On the brush head of a snow-clearing robot, a steel cross tube, 50 mm square with 3 mm walls, ends in the open and must be closed against slush; at the same end the actuator that swings the head needs a support. Taking the centre of the tube's end as datum, the actuator's 6 mm bracket plate is to lie with its underside 49 mm above the tube's axis, and its pin stands 55 mm to the rear of that axis. Before an overload pin parts, the actuator can pull or push with 4.6 kN along the tube, at mid-thickness of the bracket; all parts are welded, and 40 are needed a year.

One short upright tube both closes the end and carries the bracket. I saw it from the same 50 by 50 by 3 mm S235 tube, so its side covers the open end exactly. It starts level with the cross tube's underside, 25 mm below the axis, and ends under the bracket at 49 mm, which makes it 74 mm long with two square cuts.

The 4.6 kN acts 27 mm above the top of the cross tube. That bends the post with 124 N m, or 16 MPa. As the pin stands 55 mm to the rear, the force also twists it with 253 N m, which gives 19 MPa of shear. A closed section takes that twist well, where a flat plate on edge would wind up. The lower end stays open and drains.

The part in build123d (millimetres):

```python
"""Slew post. Closes the end of the cross tube, and carries the slew actuator's bracket.

Drawn lying along x, about its middle; on the brush head it stands upright."""

from build123d import *

PIVOT_Z = 180
ARM_GAP = 84
BEAM = 50
BEAM_WALL = 3
BEAM_R = 5
BEAM_Z = 173
ARM_TOP = PIVOT_Z + ARM_GAP / 2
SLEW_POST_L = ARM_TOP - BEAM_Z + BEAM / 2
width = BEAM
height = BEAM
wall = BEAM_WALL
radius = BEAM_R
length = SLEW_POST_L

with BuildPart() as tube:
    with BuildSketch(Plane.YZ):
        RectangleRounded(width, height, radius)
        RectangleRounded(width - 2 * wall, height - 2 * wall, radius - wall, mode=Mode.SUBTRACT)
    extrude(amount=length / 2, both=True)

result = tube.part
```
